A robot joint's motor is built onto the back of its reducer, and this part holds the winding there. Put z = 0 on the reducer's rear face and count backward.

The reducer offers a ø144 face, a ø101 centring bore and four M4 threads on ø136. Its input turns in that bore, up to z -2.5. The stator is bonded in: ø127.94, 62 long, starting at z 10, with another 8 mm behind it for the winding's leads. The rotor's front bearing, 40 × 52 × 7, occupies z 1 to 8; its inner ring and the 40 mm shaft must run free. At z 80 a rear plate closes the motor with a ø127.96 spigot, 4 mm long, and the same four screws pass through everything. The joint's barrel is ø172 inside, but the motor goes in with the reducer through its ø148 front bore.

Peak motor torque is 29 N m, and the winding's heat has to get out. Two per robot, so 300 a year.

Rotor and stator run true only if bearing, stator and rear plate share one axis. So the case is turned, with the stator bore, bearing seat and rear pilot cut in one chucking. It is 6061-T6, which conducts the winding's heat.

The outside is ø144, like the reducer's face, and 80 mm long. The ø128 bore leaves an 8 mm wall. A 1 mm step at z 10 stops the stator. Bonding is ample: 29 N m on a 64 mm radius is 450 N over 25,000 mm², or 0.02 MPa.

The bearing seat is ø52.03 and 7 mm deep, in front of it a lip with a ø48 hole that holds the outer ring only. A ø100.96 spigot, 2 mm long, centres the case in the reducer.

The four 4.5 mm screw holes run through the wall. At 80 mm they are too deep for one straight pass, so they are drilled half from each end.

The part in CadQuery (millimetres):

```python
"""Motor case 50. Here z = 0 is the barrel's front face; the reducer's rear face, the brief's z = 0, lies at z = 74."""

import cadquery as cq

CLEAR = {3: 3.4, 4: 4.5, 5: 5.5, 6: 6.6, 8: 9.0, 10: 11.0, 12: 13.5, 16: 17.5}
LEAD_IN = 0.5  # chamfer on seats and spigots

gear = 74  # depth of the reducer in the barrel
wave = 100
case = 144
case_screw = 4
stator_d, stator_length = 128, 62
bearing_d = 52  # 6808

BEARING_W = 7
CASE_FLOOR = 8
HEAD_ROOM, WINDING_ROOM = 2, 8  # before and behind the stator

floor = gear + CASE_FLOOR
stator_z = floor + HEAD_ROOM
case_end = stator_z + stator_length + WINDING_ROOM

seat = bearing_d / 2 + 0.015
spigot, lip, stator = wave / 2 + 0.48, bearing_d / 2 - 2, stator_d / 2

# The closed (radius, z) profile, with its lead-ins
profile = [
    (lip, gear - 2),
    (spigot - LEAD_IN, gear - 2),
    (spigot, gear - 2 + LEAD_IN),
    (spigot, gear),
    (case / 2 - LEAD_IN, gear),
    (case / 2, gear + LEAD_IN),
    (case / 2, case_end),
    (stator + LEAD_IN, case_end),
    (stator, case_end - LEAD_IN),
    (stator, stator_z),
    (stator - 1, stator_z),
    (stator - 1, floor),
    (seat + LEAD_IN, floor),
    (seat, floor - LEAD_IN),
    (seat, floor - BEARING_W),
    (lip, floor - BEARING_W),
]

body = cq.Workplane("XZ").polyline(profile).close().revolve(360, (0, 0), (0, 1))

# Four through bolts hold bearing plate and motor case on the reducer, outside the stator.
result = (
    body.faces(">Z")
    .workplane(origin=(0, 0, case_end))
    .polarArray((case + stator_d) / 4, 45, 360, 4)
    .hole(CLEAR[case_screw])
)
```
